In the three wrist joints of a small robot arm, this piece takes torque from a servo's shaft to the next link and runs in the joint's bearing. Datum: the bearing's front face, z = 0.

- Shaft: 25 teeth, 5.3/5.9 mm, to 0.05 mm under, engaged from z = −19 to −12. It must be gripped without play, and released again.
- A clamp ring is provided: 1:5 bore, 8.2 mm at z = −18, widening forward; three M2 threads on a 13.6 mm circle at 90°, 210° and 330°.
- Bearing: 30 mm bore, 5 mm wide.
- Next link: 17.96 mm spigot entering 2 mm; M3 screws on a 24 mm circle at 35°, 145°, 215° and 325°; 3 mm dowel at radius 12, 0°.
- A 10 × 4.5 mm plug passes at radius 9, 270°. A key of 12.6 × 5.1 mm sits there afterwards.
- Peak torque 6.8 N·m.
- 2,400 a year.

To grip without play and let go again, the rear end is a splined collet. Its outside is a 1:5 cone, 8 to 9.4 mm across, cut by two crossed 0.8 mm slits into four jaws. The slits are 10 mm long, 3 mm longer than the teeth, so that the jaws can bend.

At 6.8 N·m the teeth carry 6.8 / 0.0028 = 2.4 kN. The slits take about four of them, which leaves 21 × 7 × 0.3 mm, or 55 MPa. That suits 6061, turned and then broached.

The teeth are broached 0.03 mm wider across than the shaft, and are drawn so, with the jaws open. At the shaft's own size they would leave a full-size shaft no clearance to slide in. The clamp ring has 0.03 to 0.08 mm to close, which takes it at most 0.4 mm of travel.

The front is a disc with a 30.01 mm journal for a light press fit. The journal is 4.85 mm long, so the next link clamps the bearing's inner ring and not the disc. A 33 mm shoulder backs that ring.

An 18 mm recess takes the link's spigot and hides the M2 heads on a 2.5 mm floor. A 13 × 5.5 mm slot passes the plug and holds the key.

The part in build123d (millimetres):

```python
"""Small coupling. The brief's z = 0, the bearing's front face, is z = 38 here; the way up is the same.
Some sizes and comments belong to other pieces of the joint: the bearing's seat and retainer, and the cup and spool that hold a coiled lead."""

import math
from types import SimpleNamespace as Sizes
from build123d import *

FRAME, RECESS = 6, 1.5  # link plate, and its recess for the seat
SERVO_BOSS, SPLINE_FLOAT, SPLINE_LENGTH = 4.4, 0.6, 7  # a servo's pilot, the air between it and the coupling, and the teeth in mesh
CONE, JAW_SLIT = 1 / 5, 0.8  # a coupling's waist is a cone, slit into four jaws
SPLINE_SLIP = 0.03  # the open jaws are this much wider across than a full-size shaft, so that it slides in
TAKE_UP = 0.6
SEAT_LENGTH = 18
BEARING_WIDTH = 5
COUPLING_FLOOR = 2.5
COUPLING_SHOULDER = 3.5
PRESS = 0.01
LEAD_IN = 0.4
EDGE = 0.3
NIP = 0.15  # seat and journal are this much shorter than the bearing, so that the screws clamp its rings
DOWEL_TIGHT = 2.98
CLEAR = {2: 2.4, 2.5: 2.9, 3: 3.4, 4: 4.5, 6: 6.6}  # clearance holes


class Spec(Sizes):
    """A set of named sizes."""


LARGE = Spec(  # J1 to J3, crossed-roller bearing 40 x 51 x 5; the spline is DIN 5481 8 x 10
    name="Large", face=20, bore=40, outside=51, seat=62, hub_angles=range(30, 360, 60), hub_circle=32, dowel_angle=180, frame_side=1,
    width=34, near=16, far=46, height=41, corner=6, bevel=4, boss=25, teeth=28, spline=(8.1, 10.1),
    case_screw=3, case_screw_length=40, case_x=(-11, 30), case_y=12.5, passage=25, outlet_r=20.5, slot_angle=90, exit_r=10.5, exit_angle=0,
    waist=12.8, jaw_length=9.5, clamp=24.4, clamp_circle=19.4, clamp_screw=2.5, clamp_screw_length=10,
    turns=4.25, coil=475, ring_circle=47.4, web=4.6, edge_screws=(-11, 11), marks=(0, 180))
SMALL = Spec(  # J4 to J6, crossed-roller bearing 30 x 41 x 5; the spline is the servo makers' 25T
    name="Small", face=14, bore=30, outside=41, seat=52, hub_angles=(35, 145, 215, 325), hub_circle=24, dowel_angle=0, frame_side=-1,
    width=28.5, near=11.25, far=35.25, height=34, corner=5, bevel=3, boss=18, teeth=25, spline=(5.3, 5.9),
    case_screw=2.5, case_screw_length=35, case_x=(-7, 20), case_y=10.5, passage=18, outlet_r=16.8, slot_angle=90, exit_r=9, exit_angle=270,
    waist=8, jaw_length=10, clamp=17.6, clamp_circle=13.6, clamp_screw=2, clamp_screw_length=8,
    turns=4.5, coil=387, ring_circle=37.6, web=0, edge_screws=(-10, 10), marks=(90,))
SEAT_ANGLES = (0, 60, 120, 180, 250, 300)  # one screw is out of step, so that the retainer's tab has only one place
PLUG = (10, 4.5, 9)
SLOT = (13, 5.5)
CASSETTE_WALL = 1.1
CASSETTE_PLAY = 0.1
CUP_FLOOR = 1
SPOOL_FLOOR = 0.9
for j in (LARGE, SMALL):
    j.front = j.face + FRAME  # the link plate's face that carries the seat
    j.top = j.front + SEAT_LENGTH  # end of seat, bearing and coupling
    j.low, j.under = j.face + SERVO_BOSS + SPLINE_FLOAT, j.top - BEARING_WIDTH - COUPLING_SHOULDER  # ends of the coupling's waist
    j.inner_shoulder, j.outer_shoulder, j.register = j.bore + 3, j.outside - 3, j.outside
    j.hub_bore, j.spline_relief = j.passage - 3, math.ceil(2 * j.spline[1]) / 2
    j.jaw_root, j.clamp_top = j.waist + CONE * SPLINE_LENGTH, j.under - TAKE_UP - SPOOL_FLOOR
    j.coil_room = j.clamp_top - (j.front - RECESS + CUP_FLOOR)  # from floor to floor
    j.cup_r, j.spool_r = j.outer_shoulder / 2 - CASSETTE_PLAY - CASSETTE_WALL, j.clamp / 2 + CASSETTE_PLAY + CASSETTE_WALL  # the lead's coil lies between these
    j.slot_r = j.cup_r - 1  # the plate's slot, under the cup's wall
    j.inlet_y = -(j.width + PLUG[1] + 0.5) / 2
    j.seat_circle = j.seat - 5
    j.case_spots = [(x, s * j.case_y) for x in j.case_x for s in (1, -1)]
    j.case_head = j.front - RECESS - 0.6 - j.case_screw_length  # the tips stay under the lead's cup


def circle_spots(d, count, start=0):
    return [polar(d / 2, start + 360 * k / count) for k in range(count)]


def polar(r, angle):
    return r * math.cos(math.radians(angle)), r * math.sin(math.radians(angle))


for j in (LARGE, SMALL):
    j.seat_spots = [polar(j.seat_circle / 2, angle) for angle in SEAT_ANGLES]
    j.hub_spots = [polar(j.hub_circle / 2, angle) for angle in j.hub_angles]
    j.dowel_spot = polar(j.hub_circle / 2, j.dowel_angle)
    j.clamp_spots = circle_spots(j.clamp_circle, 3, j.exit_angle + 180)
    j.ring_spots = circle_spots(j.ring_circle, 3, 180 * (j.frame_side > 0))
    j.edge_spots = [(j.frame_side * (j.face + FRAME / 2), y) for y in j.edge_screws]
UP = (Align.CENTER, Align.CENTER, Align.MIN)


def drill(spots, d, z0, z1):
    with Locations(*[(x, y, z0) for x, y in spots]):
        Cylinder(d / 2, z1 - z0, align=UP, mode=Mode.SUBTRACT)


def slot_at(r, angle):
    """The place of a lead's slot: x runs along it, and y away from the axis."""
    return Rot(0, 0, angle - 90) * Pos(0, r)


def lead_slot(r, angle, z0, z1):
    with BuildSketch(Plane.XY.offset(z0)) as slot:
        with Locations(slot_at(r, angle)):
            SlotOverall(*SLOT)
    extrude(slot.sketch, amount=z1 - z0, mode=Mode.SUBTRACT)


def spline_outline(j, over=0):
    """The teeth of a servo's shaft, over larger across: flats of a fifth of the pitch at tip and root."""
    root, tip = ((d + over) / 2 for d in j.spline)
    return [polar(r, 360 * (k + t) / j.teeth) for k in range(j.teeth) for r, t in ((tip, -0.1), (tip, 0.1), (root, 0.4), (root, 0.6))]


def chamfered(outside, inside):
    """The two contours (diameter, z) of a turned piece, from its lower end up. A third number breaks that corner."""
    ring, out = [*outside, *inside[::-1]], []
    for k, p in enumerate(ring):
        if len(p) == 2:
            out.append([p])
            continue
        ways = [((q[0] - p[0]) / 2, q[1] - p[1]) for q in (ring[k - 1], ring[(k + 1) % len(ring)])]
        out.append([(p[0] + 2 * p[2] * r / math.hypot(r, z), p[1] + p[2] * z / math.hypot(r, z)) for r, z in ways])
    return sum(out[:len(outside)], []), sum(out[len(outside):], [])[::-1]


def turn(outside, inside=None):
    """Revolves the section between two contours of (diameter, z)."""
    inside = inside or [(0, outside[0][1]), (0, outside[-1][1])]
    with BuildSketch(Plane.XZ) as section:
        Polygon(*[(d / 2, z) for d, z in [*outside, *inside[::-1]]], align=None)
    revolve(section.sketch, axis=Axis.Z)


def coupling_section(j):
    step, floor, relief = j.top - BEARING_WIDTH, j.under + COUPLING_FLOOR, j.low + SPLINE_LENGTH
    return chamfered([(j.waist, j.low, EDGE), (j.jaw_root, relief), (j.jaw_root, j.under), (j.inner_shoulder, j.under, LEAD_IN), (j.inner_shoulder, step),
                      (j.bore + PRESS, step), (j.bore + PRESS, j.top - NIP, LEAD_IN)],
                     [(j.spline[0], j.low, EDGE), (j.spline[0], relief), (j.spline_relief, relief), (j.spline_relief, floor), (j.passage, floor), (j.passage, j.top - NIP, LEAD_IN)])


j = SMALL

with BuildPart() as part:
    turn(*coupling_section(j))
    with BuildSketch(Plane.XY.offset(j.low)) as teeth:
        Polygon(*spline_outline(j, SPLINE_SLIP), align=None)
    extrude(teeth.sketch, amount=SPLINE_LENGTH, mode=Mode.SUBTRACT)
    with Locations((0, 0, j.low)):
        for angle in (0, 90):
            Box(j.clamp, JAW_SLIT, j.jaw_length, rotation=(0, 0, angle), align=UP, mode=Mode.SUBTRACT)
    drill(j.clamp_spots, CLEAR[j.clamp_screw], j.under, j.top)
    lead_slot(j.exit_r, j.exit_angle, j.under, j.top)
    drill(j.hub_spots, 3, j.under, j.top)
    drill([j.dowel_spot], DOWEL_TIGHT, j.under, j.top)

result = part.part
```
